- Seals a cast cover to the side of a robot's wrist against grinding dust and splashes, IP54. Behind it are a belt, a motor and wires. Each wrist has two such covers; 800 pieces a year.
- Both faces are machined flat. Datum: centre of the outline's large end.
- Outline: arcs of radius 82 mm at the datum, 75 mm at 240 mm behind it and 34 mm at 296 mm behind it, joined by tangents.
- The cover bears on a rim about 4 mm wide and on lugs 16 mm wide, which run from the rim to the screws.
- Seven M4 screws, in mm ahead of and above the datum: (48, ±48), (-75, ±65), (-215, ±62), (-315, 0).
- Grease may reach it. The cover comes off whenever the belt is changed.

Grease rules out rubbers that swell in oil, so this is nitrile. Flat machined faces need no moulded profile. A steel-rule die cuts the whole shape, holes included, from 1 mm sheet in one stroke, and costs little enough for 800 pieces.

The screws are up to 140 mm apart, and the sheet has to stay pressed between them. It is meant to be squeezed from 1 mm to about 0.85 mm.

The strip follows the outline and is 7 mm wide. That covers the 4 mm rim and leaves some 3 mm inside for a gasket laid on a little askew. The screws lie about 14 mm inside the outline, beyond the strip. Pads 18 mm wide therefore run in to them under the cover's lugs, 1 mm wider on each side, and are trimmed flush with the outline. The 4.5 mm holes let the screws hold the gasket in place while the cover goes on.

The model, in CadQuery:

```python
"""Cover gasket."""

import math
import cadquery as cq


def polar(radius, angle, x=0, y=0):
    return x + radius * math.cos(math.radians(angle)), y + radius * math.sin(math.radians(angle))


CLEARANCE = {3: 3.4, 4: 4.5, 5: 5.5, 6: 6.6, 8: 9, 10: 11, 12: 13.5, 16: 18}
GASKET = 1
COVER_CIRCLES = ((0, 82), (-240, 75), (-296, 34))  # x and radius of the arcs of the outline
COVER_LUG = (36, 18, 8.5)
COVER_HOLES = ((-315, 0), (-215, 62), (-75, 65), (48, 48), (48, -48), (-75, -65), (-215, -62))


def cover_outline(grow=0):
    """The outline of the cover: arcs on the middle line, joined by tangents."""
    circles = [(x, r + grow) for x, r in COVER_CIRCLES]
    first, second = (math.degrees(math.acos((r1 - r0) / (x0 - x1))) for (x0, r0), (x1, r1) in zip(circles, circles[1:]))
    head, waist, tail = (lambda angle, x=x, r=r: polar(r, angle, x) for x, r in circles)
    middle = (first + second) / 2
    return (
        cq.Workplane("XY")
        .moveTo(*head(-first))
        .threePointArc(head(0), head(first))
        .lineTo(*waist(first))
        .threePointArc(waist(middle), waist(second))
        .lineTo(*tail(second))
        .threePointArc(tail(180), tail(-second))
        .lineTo(*waist(-second))
        .threePointArc(waist(-middle), waist(-first))
        .close()
    )


def cover_lugs():
    """For each screw, the lug that joins it to the cover's wall."""
    length, width, radius = COVER_LUG
    lug = (
        cq.Workplane("XY")
        .box(length, width, GASKET, centered=(True, True, False))
        .edges("|Z")
        .fillet(radius)
        .translate((length / 2 - width / 2, 0, 0))
    )
    angles = [math.degrees(math.atan2(y, x - min(max(x, COVER_CIRCLES[-1][0]), 0))) for x, y in COVER_HOLES]
    return [lug.rotate((0, 0, 0), (0, 0, 1), angle).translate((x, y, 0)) for (x, y), angle in zip(COVER_HOLES, angles)]


cover = cover_outline().extrude(GASKET)
gasket = cover.cut(cover_outline(-7).extrude(GASKET))
for lug in cover_lugs():
    gasket = gasket.union(lug.intersect(cover))

result = (
    gasket.faces(">Z")
    .workplane(origin=(0, 0, 0))
    .pushPoints(COVER_HOLES)
    .hole(CLEARANCE[4])
)
```
